Inner half of the shell round a robot's left lower leg. Datum: the knee axis, with x outward from the robot's middle, y rearward, z up.
- The outer half meets it at x = 94.5.
- Knee shaft: 12 mm, its end at x = 70.5; a bearing's inner ring begins at x = 79. A cap of 20 x 2.5 mm is screwed on the shaft's end, its centre 3 mm below the axis.
- Metal spar in the outer half, its inner face at x = 111 beside the knee; below the fork a rib down its front, ahead of y = -8, reaches x = 92. M3 threads in its rear edge at x = 100.5: (y, z) = (4, -142) and (1, -196).
- The thigh folds 145 degrees between x = 78.5 and 110.5, sweeping about 40 mm round the knee. Folded, its bulge enters the shank from behind, between z = -50 and -135, and needs x = 74.5 to 114.5 there.
- Wheel drive: 56 mm, axis at z = -255, rear end at x = 79. Its flat cable comes down from the knee and must be hidden.
- Stay outboard of x = 50.
- Knocks, dust; 1,500 a year.

No metal reaches the inner cheek except the knee shaft, so the cover has to hold itself there. A boss with a 12.3 mm bore slides over the shaft. It is 8.5 mm long and is trapped between the bearing's inner ring and the cap, which lies in a round recess.

Lower down, two tongues, 10 mm wide and 2 mm thick, reach 10.5 mm past the seam onto the spar's rear edge. The M3 screws clamp them from behind, out of sight.

I mould the cover in PC-ABS and paint it: tough enough for knocks, and the volume carries a tool. Walls are 2 mm, with 1.2 degrees of draft on the skin.

The fork is cut to the thigh's sweep, with a raised edging round it. Two ribs form the floor of the gap and run across to x = 110.2, just short of the spar; the cable lies between them. Alone, they would let dust through: the 12 mm between them stay open inboard of the spar's rib, they end about 7 mm from the rear wall and 2.5 mm from the front one, and past the spar's edges up to 8 mm stay open toward the outer half's side. So I close the floor with soft self-adhesive foam. Strips 5 mm thick go on the ribs before the cover is fitted, on the side away from the thigh: one on the last 6 mm of the front rib, and one on the rear rib from z = -88 down and on to the rear wall, where it ends at z = -136, clear of the upper screw. They are cut 2 mm over the outer half's inside, which squeezes them. The way between the ribs is filled by a block 24 mm long, 10 mm wide and 24 mm thick. It sits on the inboard face of the spar's rib, 1 mm proud of its upper edge, so that it touches both ribs; as the cover goes on, the block is squeezed to about 20 mm and presses the cable against the cheek. At the bottom the shell becomes a drum of about 62 mm round the wheel drive.

CAD program (CadQuery, mm):

```python
"""Left shank inner cover."""

import math
import cadquery as cq

SHANK_L = 255
CLEAR = {2: 2.4, 2.5: 2.9, 3: 3.4, 4: 4.5}
SEAM = 0.2
DRAFT, SKIN_DRAFT, RIB_DRAFT = 1, 1.2, 0.6
BEARINGS = {"6901": (12, 24, 6, 15.8)}  # bore, outside, width, over the inner ring
LIMB_WALL = 2
EDGING_H = 1.5
EDGING_W = 4.5
PARTING, CROWN = 94.5, 1
# rows; radius and edge radius of the round top; the length of the slope from the waist
SHANK = (((-246, 70, 116, -20, 20, 12, 0, 0, 92, 2), (-235, 63, 117, -24, 24, 14, 7, 7, 88, 1), (-226, 64, 118, -24, 22, 14, 6, 6, 88, 1), (-217, 72, 118, -23, 19, 14, 2, 2, 90, 2), (-202, 77, 118, -23, 17, 14, 0, 0, 92, 2),
          (-175, 77, 118, -25, 18, 14, 0, 0, 92, 2), (-115, 74, 120, -30, 24, 15, 0, 0, 92, 3), (-60, 69, 121, -33, 27, 12, 0, 0, 92, 1), (-22, 68, 121, -31, 27, 5, 0, 0, 92, 0), (27.5, 68, 121, -27.5, 26.5, 4, 0, 0, 92, 0)),
         (27.5, 4), 30)
DRUM_R, DRUM_X, DRUM_EDGE, KNEE_LIP_T = 31, 59, 4, 4  # the drum goes round the wheel's module
KNEE_LIP = (((-44, 86, 103, -31, -10, 6, 0, 0, 92, 1), (-41, 77, 112, -36, -10, 9, 0, 0, 92, 1), (-35, 74, 115, -37, -10, 9, 0, 0, 92, 1), (-29, 74, 115, -35, -10, 8, 0, 0, 92, 1),
             (-24, 75, 114, -30, -10, 7, 0, 0, 92, 1)), None, 8)
KNEE_GAP = (86, 102)
KNEE_BEARINGS = ("6901", "6902")
SHANK_X, SHANK_GAP, KNEE_CAP, KNEE_CAP_AT, KNEE_LIP_Z = (68, 121), (78.5, 110.5), (20, 2.5), (0, -3), -38
SHANK_FIXINGS = ((100.5, 4, -142), (100.5, 1, -196))


def polar(r, angle, centre=(0, 0)):
    return centre[0] + r * math.cos(math.radians(angle)), centre[1] + r * math.sin(math.radians(angle))


def belt(sketch, *wheels):
    """Draws a belt laid anticlockwise round wheels (x, y, r); a single wheel gives a circle."""
    if len(wheels) == 1:
        x, y, r = wheels[0]
        return sketch.moveTo(x, y).circle(r)
    spans = []
    for (x0, y0, r0), (x1, y1, r1) in zip(wheels, wheels[1:] + wheels[:1]):
        out = math.degrees(math.atan2(y1 - y0, x1 - x0) - math.acos((r0 - r1) / math.hypot(x1 - x0, y1 - y0)))
        spans.append((polar(r0, out, (x0, y0)), polar(r1, out, (x1, y1)), out))
    sketch = sketch.moveTo(*spans[-1][1])
    for (x, y, r), (_, _, a), (leave, on, b) in zip(wheels, spans[-1:] + spans, spans):
        sweep = (b - a) % 360
        if r and 1e-4 < sweep < 359:
            sketch = sketch.threePointArc(polar(r, a + sweep / 2, (x, y)), leave)
        sketch = sketch.lineTo(*on)
    return sketch.close()


def drafted(wheels, wide, narrow):
    """A prism along X with a mould's draft between two heights; the belt round the wheels (y, z, r) is its narrow end."""
    length = abs(narrow - wide)
    grow = length * math.tan(math.radians(DRAFT))
    sketch = belt(cq.Workplane("YZ", origin=(wide, 0, 0)), *[(y, z, r + grow) for y, z, r in wheels])
    solid = sketch.extrude(length, taper=DRAFT)
    return solid if narrow > wide else solid.mirror("YZ", (wide, 0, 0))


def polygon(*points):
    return cq.Face.makeFromWires(cq.Wire.makePolygon([cq.Vector(*p) for p in points], close=True))


def rib(corners, root, tip):
    """A moulded rib along X; the corners (y, z) run anticlockwise round its tip."""
    edges = [(cq.Vector(*b) - cq.Vector(*a)).normalized().cross(cq.Vector(0, 0, 1)) for a, b in zip(corners[-1:] + corners, corners)]
    grow = abs(tip - root) * math.tan(math.radians(RIB_DRAFT))
    foot = [cq.Vector(*p) + (m + n) * (grow / (1 + m.dot(n))) for p, m, n in zip(corners, edges, edges[1:] + edges[:1])]
    base, top = [(root, p.x, p.y) for p in foot], [(tip, *p) for p in corners]
    sides = [polygon(*quad) for quad in zip(base, base[1:] + base[:1], top[1:] + top[:1], top)]
    return cq.Solid.makeSolid(cq.Shell.makeShell([polygon(*base), polygon(*top), *sides]))


def limb_ring(row, run, way, past, share, lean):
    """Control points round one half of a limb, anticlockwise from one end of its parting to the other. share: what a round end leaves of draft and crown; lean: the draft of the ends."""
    z, x0, x1, y0, y1, r, front, back, waist, bevel = row
    depth, slope = abs((x1 if way > 0 else x0) - PARTING), math.tan(math.radians(SKIN_DRAFT))
    flat = depth - min(1.7 * r, 0.75 * depth)
    start = min(PARTING - waist, 0.7 * flat) if way < 0 else 0.3 * flat
    end = min(start + run, start + 0.7 * (flat - start))
    along = [(d, min(max(d - start, 0) / min(run, depth - start), 1)) for d in (-past, 0.5 * start, start, (start + end) / 2, end, flat, depth)]

    def fall(d, inboard):
        return (slope * d + CROWN * (max(d, 0) / depth) ** 2) * share + inboard * (way < 0)

    fore, aft = [(d, y0 + fall(d, front * w)) for d, w in along], [(d, y1 - fall(d, back * w)) for d, w in along]
    a, b = fore[-1][1], aft[-1][1]
    f = min(1.7 * r / share / (b - a), 0.36)
    fore[-1], aft[-1] = (depth - bevel, a + 0.4 * bevel * share), (depth - bevel, b - 0.4 * bevel * share)
    return [(PARTING + way * d, y, z + lean * slope * d) for d, y in (*fore, *[(depth, a + (b - a) * t) for t in (f, 0.5, 1 - f)], *aft[::-1])][::way]


def barrel(row, radius, edge):
    """Rows that close a limb round an axis along X; a negative radius closes its top."""
    z, x0, x1, y0, y1, r, front, back, waist, bevel = row
    y, rows = (y0 + y1) / 2, []
    for angle in (6, 16, 27, 39, 52, 66, 81):
        f, u = math.sin(math.radians(angle)), abs(radius) * (1 - math.cos(math.radians(angle)))
        e = edge - math.sqrt(edge ** 2 - max(edge - u, 0) ** 2)
        rows.append(((z + math.copysign(u, radius), x0 + e, x1 - e, y + (y0 - y) * f, y + (y1 - y) * f, max(r - e / 2, 3), front * f, back * f, waist, bevel * f), f))
    return rows


def mix(rings, weights):
    return [[sum(v * w for v, w in zip(values, weights)) for values in zip(*points)] for points in zip(*rings)]


def extended(net):
    return [mix(net[:2], (2, -1)), *net, mix(net[-2:], (-1, 2))]


def evenly(net, step):
    """Rings at even steps along the smooth surface that a net of control rings spans."""
    net = extended(net)

    def at(s):
        k = min(int(s), len(net) - 4)
        t = s - k
        return mix(net[k:k + 4], ((1 - t) ** 3 / 6, t ** 3 / 2 - t * t + 2 / 3, (1 + 3 * t * (1 + t - t * t)) / 6, t ** 3 / 6))

    fine = [at(k / 4) for k in range(4 * (len(net) - 3) + 1)]
    run = [0]
    for a, b in zip(fine, fine[1:]):
        run.append(run[-1] + sum(map(math.dist, a, b)) / len(a))
    last = max(round(run[-1] / step), 8)
    spots = [(min(sum(r <= s for r in run), len(run) - 1) - 1, s) for s in (run[-1] * i / last for i in range(last + 1))]
    return [at((k + (s - run[k]) / (run[k + 1] - run[k])) / 4) for k, s in spots]


def rise(rings, k):
    return mix((rings[min(k + 1, len(rings) - 1)], rings[max(k - 1, 0)]), (1, -1))


def outline(ring):
    """A smooth curve that a ring of control points spans, closed along the parting."""
    points = [cq.Vector(*p) for p in (ring[0], *mix((ring[:-2], ring[1:-1], ring[2:]), (1 / 6, 2 / 3, 1 / 6)), ring[-1])]
    tangents = [cq.Vector(*v) for v in mix(((ring[1], ring[-1]), (ring[0], ring[-2])), (1, -1))]
    curve = cq.Edge.makeSpline(points, tangents=tangents, parameters=list(range(len(points))), scale=False)
    return cq.Wire.assembleEdges([curve, cq.Edge.makeLine(points[-1], points[0])])


def limb(rows, high, run, wall=0):
    """The half of a limb inboard of its parting, with its draft, or the room that a wall leaves in it. Both reach a little past the parting."""
    z0, z1 = rows[0][0], rows[-1][0]
    top = barrel(rows[-1], -high[0], high[1])[::-1] if high else [(rows[-1], 1)]
    shares = [*((row, 1) for row in rows[:-1]), *top]
    both = evenly([[p for side in (-1, 1) for p in limb_ring(row, run, side, 1 + wall / 2, share, (z0 + z1 - 2 * row[0]) / (z1 - z0))] for row, share in shares], min(5, (z1 - z0) / 22))
    rings, slope = [ring[:len(ring) // 2] for ring in both], -math.tan(math.radians(SKIN_DRAFT))

    def inset(k):
        """Each side of the ring moves in by the wall, and so keeps its draft."""
        ring, up = [cq.Vector(*p) for p in rings[k]], [cq.Vector(*v) for v in rise(rings, k)]
        out = [(b - a).cross(u + v).normalized() for a, b, u, v in zip(ring, ring[1:], up, up[1:])]
        return [(p - (m + n) * (wall / (1 + m.dot(n)))).toTuple() for p, m, n in zip(ring, out[:1] + out, out + out[-1:])]

    def end(k, lean):
        return [(x, y, rings[k][0][2] + lean * (wall + slope * (x - rings[k][0][0]))) for x, y, _ in inset(k)]

    if wall:
        rings = [end(0, 1), *[inset(k) for k in range(1, len(rings) - 1)], end(len(rings) - 1, -1)]
    return cq.Solid.makeLoft([outline(ring) for ring in rings])


TONGUE_T = 2
TONGUE_W = 10
TONGUE_PAST = 4.5
RIB_T = 1.3
SIDE_WALL = min(row[1] for row in SHANK[0]) - 1


def side_of(way):
    """All that lies outboard (way 1) or inboard (-1) of the parting."""
    low, high = SHANK[0][0][0] - 60, SHANK[0][-1][0] + 60
    return cq.Workplane("XY", origin=(PARTING + way * 60, 0, low)).rect(120, 180).extrude(high - low)


def cover_ribs():
    """What stands on the side wall: each tongue with a gusset to the rear wall."""
    ribs = []
    for _, y, z in SHANK_FIXINGS:
        half, stem, back = TONGUE_W / 2, RIB_T / 2, y + TONGUE_T
        ribs.append(rib([(y, z - half), (back, z - half), (back, z - stem), (70, z - stem), (70, z + stem), (back, z + stem), (back, z + half), (y, z + half)], SIDE_WALL, PARTING))
    return ribs


def tongue(x, y, z):
    """The end of a tongue, past the parting, with its screw's hole."""
    length = x + TONGUE_PAST - PARTING
    return (
        cq.Workplane("XZ", origin=(x, y, z))
        .moveTo(TONGUE_PAST - length / 2, 0)
        .rect(length, TONGUE_W)
        .moveTo(0, 0)
        .circle(CLEAR[3] / 2)
        .extrude(-TONGUE_T)
    )


def edging(gap, lip, radius, back):
    """The raised band round a fork: it runs over both cheeks and closes in a lip below them."""
    (x0, x1), foot = (gap[0] - EDGING_W, gap[1] + EDGING_W), lip + radius
    band = belt(
        cq.Workplane("XZ", origin=(0, back, 0)),
        (PARTING, lip, 0), (x1 - radius, foot + 0.3, radius), (x1, 70, 0), (x0, 70, 0), (x0 + radius, foot + 0.3, radius),
    ).extrude(back + 60)
    return cq.Workplane(obj=limb(*SHANK, wall=-EDGING_H)).intersect(band)


AXLE = (0, -SHANK_L)
SHANK_HUB_X = KNEE_GAP[0] - 1 - BEARINGS[KNEE_BEARINGS[0]][2]


def knee_gaps():
    """What the thigh sweeps between the shank's cheeks; the lower part takes its bulge when the leg is folded."""
    start, cheek = PARTING + 2, SHANK_GAP[0]
    gap = drafted([(-5.5, 0, 40.7), (48, -92, 26.7), (70, 50, 8), (-50, 50, 8)], start, cheek)
    return [gap.faces("<X").edges().fillet(8), drafted([(42, -74, 28.7), (53, -106, 39.7)], start, cheek - 4)]


def drum(wall=0):
    end, r = DRUM_X + wall, DRUM_R - wall - abs(DRUM_X - PARTING) * math.tan(math.radians(DRAFT))
    cone = drafted([(*AXLE, r)], PARTING + 1.5 + wall / 2, end)
    return cone.faces("<X").edges().fillet(DRUM_EDGE - wall)


def shank_body(wall=0):
    return cq.Workplane(obj=limb(*SHANK, wall=wall)).union(drum(wall))


def knee_floor():
    """Two ribs of the inner half form the floor of the knee's gap, and reach across to the spar; the wheel's cable is laid between them, and foam closes what they leave open."""
    front = [(-18, -52.2), (-27.5, -39.9), (-28.6, -40.8), (-19.1, -53.1)]
    rear = [(12.4, -91.5), (-10.5, -61.9), (-11.6, -62.8), (11, -92), (10.5, -109), (13.8, -122), (15.1, -121.6), (11.9, -108.8)]
    return [rib(corners, SIDE_WALL, SHANK_GAP[1] - 0.3) for corners in (front, rear)]


def make_shank_inner_cover():
    cap_r, seat = KNEE_CAP[0] / 2 + SEAM, SHANK_X[0] + KNEE_CAP[1]
    floors, lip = knee_floor(), limb(*KNEE_LIP)
    pad = drafted([(*KNEE_CAP_AT, cap_r + 1.6)], 60, seat + 1.5)

    cover = shank_body().union(edging(SHANK_GAP, KNEE_LIP_Z, 12, 12).add(lip))
    room = shank_body(LIMB_WALL).union(cq.Workplane(obj=lip.translate(cq.Vector(0, KNEE_LIP_T, 0))))
    for part in (*cover_ribs(), *floors, pad):
        room = room.cut(part)
    cover = cover.cut(room)
    for gap in knee_gaps():
        cover = cover.cut(gap)

    cover = cover.intersect(side_of(-1))
    for fixing in SHANK_FIXINGS:
        cover = cover.union(tongue(*fixing))
    for floor in floors:
        cover = cover.union(cq.Workplane(obj=floor).intersect(side_of(1)))

    cover = cover.union(drafted([(0, 0, 7.6)], seat + 1, SHANK_HUB_X))
    cover = cover.cut(drafted([(0, 0, 6.15)], 60, SHANK_HUB_X))
    return cover.cut(cq.Workplane("YZ", origin=(60, 0, 0)).moveTo(*KNEE_CAP_AT).circle(cap_r).extrude(seat - 60))


result = make_shank_inner_cover()
```
